- Closes the gap above a saw's lower wheel, between the frame and the shut door.
- Datum: the wheel's axis in the blade's plane; x right, y to the rear, z up.
- Wheel with blade: radius 176, y -13 to 13.
- Frame: front face at y 15, upper edge at z 155, M5 threads at x ±126, z 147.
- The door's roof ends at y -2.5. Its outer face is an arc of radius 260 with its top at z 184; beyond x ±104 it runs level at z 164, with fillets of radius 20 between. Left of x -153 its edge slants forward, to y -25.5 at x -166.
- The door's upper right corner is cut away above z 142 and right of a line that rises from x 150, leaning 23 degrees to the left; the door's front lies at y -33.5.
- The blade, up to 16 mm wide, comes down at x 175.3 and is fitted from the front.
- A blade cover stands left of x -168.5.
- Sawdust, no load; 3,000 a year.

The wheel stands 21 mm above the frame's edge, so the hood has to be a roof with a back. I mould it in ABS with 3 mm walls, which gives the curved roof, the flanges and the slot in one piece.

The roof continues the door's arc, so its inside lies at z 181, about 5 mm over the blade. It stops at y -1, which leaves 1.5 mm to the door's roof, and follows the slant on the left.

In the cut-away corner it drops to a shelf from z 143.5 to 146.5 and runs forward to the door's front. A 6 mm slot in the shelf lets the blade through. The slot is open at the front, so a welded loop can be laid in.

Two flanges lie on the frame's face round the screws. Between them the back wall is set behind that face, from y 15 to 18, and clears the wheel by 2 mm.

CAD program (OpenSCAD, mm):

```openscad
// Wheel hood. Shuts the wheel room from above. Its flanges lie on the frame's rim, and its back is set off behind the wheel; the origin lies on the lower wheel's axis

$fn = 96;
eps = 0.01;

DRAFT = 1;
WHEEL_R = 175;
BLADE_T = 0.65;
BLADE_X = WHEEL_R + BLADE_T / 2;
TUB_HALF = 190;
TUB_FRONT = 15;
TUB_TOP = 155;
// the top of the lower door's outline
DOOR_HALF = 197;
DOOR_FLAT = 164;
DOOR_BELLY = 184;
DOOR_BELLY_R = 260;
DOOR_FILLET = 20;
DOOR_FACE = -21;
LOWER_DOOR_SHIFT = -12.5;
ROOF_EDGE = 10;
ROOF_NOTCH_XS = [-189, -166, -153];
BLADE_NOTCH = [150, 142];
BLADE_NOTCH_ANGLE = 113;
BLADE_NOTCH_R = 6;
HOOD_WALL = 3;
HOOD_PLAY = 1.5;
HOOD_LEFT = -167.5;
HOOD_BAY = 116;
HOOD_FLANGE_Z = 138;
HOOD_SLOT = 6;
HOOD_SCREWS = [[126, 147], [-126, 147]];
HOOD_FLANGE_Y = TUB_FRONT - HOOD_WALL;
HOOD_SHELF = BLADE_NOTCH[1] + HOOD_PLAY + HOOD_WALL;

edge = ROOF_EDGE + LOWER_DOOR_SHIFT + HOOD_PLAY;
foot = ROOF_NOTCH_XS[1];
right = ROOF_NOTCH_XS[2];
front = DOOR_FACE + LOWER_DOOR_SHIFT;
step = BLADE_NOTCH[0] - 6.5;

function polar(radius, angle, about = [0, 0]) =
    about + radius * [cos(angle), sin(angle)];

function arc(about, radius, from, to, steps) =
    [for (k = [0 : steps]) polar(radius, from + (to - from) * k / steps, about)];

function reversed(points) = [for (k = [len(points) - 1 : -1 : 0]) points[k]];

function oblong(u0, u1, v0, v1) = [[u0, v0], [u0, v1], [u1, v1], [u1, v0]];

// How far a drafted side has moved in after a length
function taper(length, angle = DRAFT / 2) = length * tan(angle);

// The belly over the wheel and the fillets at its ends, from left to right
function belly(inset) =
    let (middle = [0, DOOR_BELLY - DOOR_BELLY_R],
         reach = DOOR_BELLY_R + DOOR_FILLET,
         z = DOOR_FLAT + DOOR_FILLET,
         turn = acos((z - middle[1]) / reach),
         x = reach * sin(turn))
    concat(
        arc([-x, z], DOOR_FILLET + inset, 270, 270 + turn, 12),
        arc(middle, DOOR_BELLY_R - inset, 89 + turn, 91 - turn, 48),
        arc([x, z], DOOR_FILLET + inset, 270 - turn, 270, 12));

// The x at a height z that lies a gap inside the slant of the blade's notch
function slant_x(z, gap) =
    let (lean = BLADE_NOTCH_ANGLE - 90)
    BLADE_NOTCH[0] + (gap - (z - BLADE_NOTCH[1]) * sin(lean)) / cos(lean);

// The way down along the blade's notch to the shelf
function notch(inset) =
    let (lean = BLADE_NOTCH_ANGLE - 90,
         gap = HOOD_PLAY + HOOD_WALL,
         shoulder_r = HOOD_WALL + 1,
         shoulder_z = DOOR_FLAT - shoulder_r,
         root_z = BLADE_NOTCH[1] + BLADE_NOTCH_R)
    concat(
        arc([slant_x(shoulder_z, gap - shoulder_r), shoulder_z], shoulder_r - inset, 90, lean, 16),
        arc([slant_x(root_z, BLADE_NOTCH_R), root_z], BLADE_NOTCH_R - gap + inset, 180 + lean, 270, 16));

// The top of the lower door's outline, stepped down to a shelf in its notch
function hood_outline(inset, ends) = concat(
    [[HOOD_LEFT + ends, DOOR_FLAT - inset]],
    belly(inset),
    notch(inset),
    [[DOOR_HALF - ends, HOOD_SHELF - inset]]);

function wall(by) = concat(
    hood_outline(by, by),
    reversed(hood_outline(HOOD_WALL - by, by)));

function left_flange(by) = oblong(
    HOOD_LEFT + by, -HOOD_BAY - by,
    HOOD_FLANGE_Z + by, DOOR_FLAT - HOOD_WALL / 2);

function right_flange(by) = concat(
    [[HOOD_BAY + by, HOOD_FLANGE_Z + by], [HOOD_BAY + by, DOOR_FLAT - HOOD_WALL / 2]],
    notch(HOOD_WALL / 2),
    [[TUB_HALF - by, HOOD_SHELF - HOOD_WALL / 2], [TUB_HALF - by, HOOD_FLANGE_Z + by]]);

function lip(by) =
    let (x = HOOD_BAY + HOOD_WALL - by)
    concat(
        [[-x, TUB_TOP + by], [-x, DOOR_FLAT - by]],
        belly(by),
        [[x, DOOR_FLAT - by], [x, TUB_TOP + by]]);

function slot(by) = oblong(
    BLADE_X - HOOD_SLOT / 2 + by, BLADE_X + HOOD_SLOT / 2 - by,
    HOOD_FLANGE_Z + by, TUB_TOP - by);

// Joins two clockwise outlines (x, z) of as many points, at y0 and at a greater y1
module prism(y0, outline0, y1, outline1) {
    n = len(outline0);
    polyhedron(
        points = concat(
            [for (p = outline0) [p[0], y0, p[1]]],
            [for (p = outline1) [p[0], y1, p[1]]]),
        faces = concat(
            [[for (i = [0 : n - 1]) i]],
            [[for (i = [n - 1 : -1 : 0]) n + i]],
            [for (i = [0 : n - 1]) let (j = (i + 1) % n) [j, i, n + i, n + j]]),
        convexity = 6);
}

module roof_clearance() {
    translate([0, 0, HOOD_SHELF])
        linear_extrude(200 - HOOD_SHELF)
            polygon([
                [HOOD_LEFT, front - eps], [HOOD_LEFT, edge - 19], [foot, edge - 19],
                [right - HOOD_PLAY, edge], [step - 0.5, edge], [step, front], [step, front - eps]
            ]);
}

difference() {
    union() {
        difference() {
            prism(front, wall(taper(TUB_FRONT - front)), TUB_FRONT, wall(0));
            roof_clearance();  // clear of the door's roof
        }
        prism(HOOD_FLANGE_Y, left_flange(taper(HOOD_WALL)), TUB_FRONT, left_flange(0));
        prism(HOOD_FLANGE_Y, right_flange(taper(HOOD_WALL)), TUB_FRONT, right_flange(0));
        prism(TUB_FRONT, lip(0), TUB_FRONT + HOOD_WALL, lip(taper(HOOD_WALL, DRAFT)));
    }
    prism(front - eps, slot(-taper(eps)), HOOD_FLANGE_Y, slot(taper(HOOD_FLANGE_Y - front)));
    for (place = HOOD_SCREWS)
        translate([place[0], HOOD_FLANGE_Y - eps, place[1]])
            rotate([-90, 0, 0])
                cylinder(h = HOOD_WALL + 2 * eps, d1 = 5.6, d2 = 5.6 - 2 * taper(HOOD_WALL, DRAFT));
}
```
